- Slides by hand to open and shut both fillers of a toy's bead hopper, and must stay where it is put.
- Frame: x left, y rearward, z up.
- Hopper roof, 1.6 mm thick: a flat bridge at z 199 in the middle, 45° slopes from x ±8 to ±12, then pod tops at z 203.
- Fillers: one per pod, x 6 to 31, y −20.5 to 4.5. They must be fully bared when open.
- Slot in the bridge: 4.9 wide, y −18 to 16.5.
- Bought parts below the roof: foam washer 4 × 10 × 2, steel washer 9 × 0.8, screw 2.6 × 6.
- It may not lift off or get lost. Children push it with one finger; one may lean on it with 100 N.
- 50,000 a year.

One lid for two fillers means one movement and one fastening. It is a saddle in ABS that lies on the bridge, climbs both slopes and ends in a flat wing on each pod. The slopes guide it as well.

Each wing covers x 13 to 32 and y −22 to 17, and the saddle covers the rest of the filler. Sliding back by 26.5 mm brings the front edge to y 4.5, the filler's rear edge.

A tongue 4.6 wide and 8 long runs in the 34.5 mm slot, which gives just those 26.5 mm. Inside it a post reaches through the roof to z 195.9. The screw clamps the steel washer against this post, not against the foam, so tightening it can't jam the lid. The foam is left squeezed by 0.5 mm under the roof, and its rubbing keeps the lid set.

A small knob 2.4 mm high, right above the screw, takes the finger. The saddle lies flat on the bridge, so a load that leans there passes straight into the roof. Over a filler the wing has to span a hole 25 mm square. As a plate 1.7 mm thick that rests on its edges, it sees about 33 MPa under 100 N on a fingertip 10 mm wide. ABS yields at about 40 MPa, so it holds, with little to spare.

Open, the lid stands 21 mm out behind the roof, which ends at y 22.6. The screw is then at y 12.5, and 100 N on the lid's rear edge pulls at it with 100 × 20.9 / 10.1 = 207 N. The thread bears that, at about 8 MPa in shear. One weak spot is the 1.6 mm roof beside the slot. The other is the rear corner of each wing, which hangs free. A fingertip 5 mm in from both edges presses 7 mm outside the corner's diagonal, which is 28.2 mm long, and bends it with 100 × 7 × 6 / (28.2 × 1.7²) = 52 MPa. That is past yield, so the open lid does not bear a child who leans on it.

The roof must therefore carry on to y 44, with the same bridge, slopes and tops, so that the open lid lies on it to its end and no longer levers on the screw. Ribs on the roof's rear wall, 1.2 thick, 18 deep and 15 apart, hold this ledge up: one alone sees 100 × 20.9 × 6 / (1.2 × 18²) = 32 MPa. Ledge and slot must be tried with 100 N on the open lid's rear edge before the roof's mould is cut.

The model, in CadQuery:

```python
"""Hopper lid. A saddle that slides back and bares a filler in each pod. Its tongue runs in a slot, where a foam washer rubs with about 2 N and keeps it set."""

from math import radians, tan
import cadquery as cq

WALL = 1.6
DRAFT = 1.0
PIN_DRAFT = 0.6
PILOT = 2.05
POD_X = (6, 39)
POD_TOP = 203
POD_BEVEL = 6
BRIDGE_TOP = 199
PAD_X, PAD_Y, PAD_H = (13, 32), (-22, 17), 1.8  # the lid's wings: from x to x, from y to y, and height over the pod tops
LID_FRONT = -42
LID_W = 10.6
LID_T = 1.4
LID_KNOB_Y = -14
LID_FOAM = 2
LID_SQUEEZE = 0.5


def prism(x0, x1, y0, y1, z0, z1, lean=0.0):
    """The rectangle at z0, extruded to z1 and drafted toward z1."""
    return (
        cq.Workplane("XY", origin=((x0 + x1) / 2, (y0 + y1) / 2, z0))
        .rect(x1 - x0, y1 - y0)
        .extrude(z1 - z0, taper=lean)
    )


def post(at, d, root, tip, lean=PIN_DRAFT):
    """A boss or core pin that is d across at its tip and thickens toward its root."""
    h = abs(tip - root)
    return cq.Workplane(
        obj=cq.Solid.makeCone(
            d / 2, d / 2 + h * tan(radians(lean)), h, cq.Vector(*at, tip), cq.Vector(0, 0, root - tip)
        )
    )


def pilot(at, joint, end):
    """A cored hole for a thread-forming screw; it tapers through its size 6 below the mouth."""
    return post(at, PILOT + 2 * (6 - abs(end - joint)) * tan(radians(PIN_DRAFT)), joint - (1 if end > joint else -1), end)


def above(line, gap=0.0):
    """All that lies over this 45 degree saddle line, given by its half on the +x side, and clear of it by the gap."""
    half = [(x - gap * tan(radians(22.5)), z + gap) for x, z in line]
    half += [(150, half[-1][1]), (150, 300)]
    points = [(-x, z) for x, z in reversed(half)] + half
    return cq.Workplane("XZ").polyline(points).close().extrude(200, both=True)


LID_FOOT = BRIDGE_TOP - WALL + LID_SQUEEZE - LID_FOAM
LID_SEAT = [(POD_X[0] + POD_BEVEL + BRIDGE_TOP - POD_TOP - 0.2, BRIDGE_TOP), (POD_X[0] + POD_BEVEL - 0.1, POD_TOP + 0.1)]

top = BRIDGE_TOP + LID_T
wing = prism(*PAD_X, *PAD_Y, POD_TOP, POD_TOP + PAD_H, 25)

result = (
    prism(-PAD_X[0] - 1, PAD_X[0] + 1, PAD_Y[0] - 0.1, PAD_Y[1] + 0.1, BRIDGE_TOP, POD_TOP + 1.2, DRAFT)
    .cut(above(LID_SEAT, 1.1))
    .union(wing)
    .union(wing.mirror("YZ", (0, 0, 0)))
    .intersect(above(LID_SEAT))
    .union(prism(-LID_W / 2, LID_W / 2, LID_FRONT, PAD_Y[1] - 2, BRIDGE_TOP, top, 5))
    .union(prism(-3.6, 3.6, LID_KNOB_Y - 2.4, LID_KNOB_Y + 2.4, top, top + 2.4, 8))
    .union(prism(-2.3, 2.3, LID_KNOB_Y - 4, LID_KNOB_Y + 4, BRIDGE_TOP, BRIDGE_TOP - WALL + LID_SQUEEZE))
    .union(post((0, LID_KNOB_Y), 4.1, BRIDGE_TOP - 0.5, LID_FOOT))  # the screw clamps on this, not on the foam
    .cut(pilot((0, LID_KNOB_Y), LID_FOOT, top + 1.4))
)
```
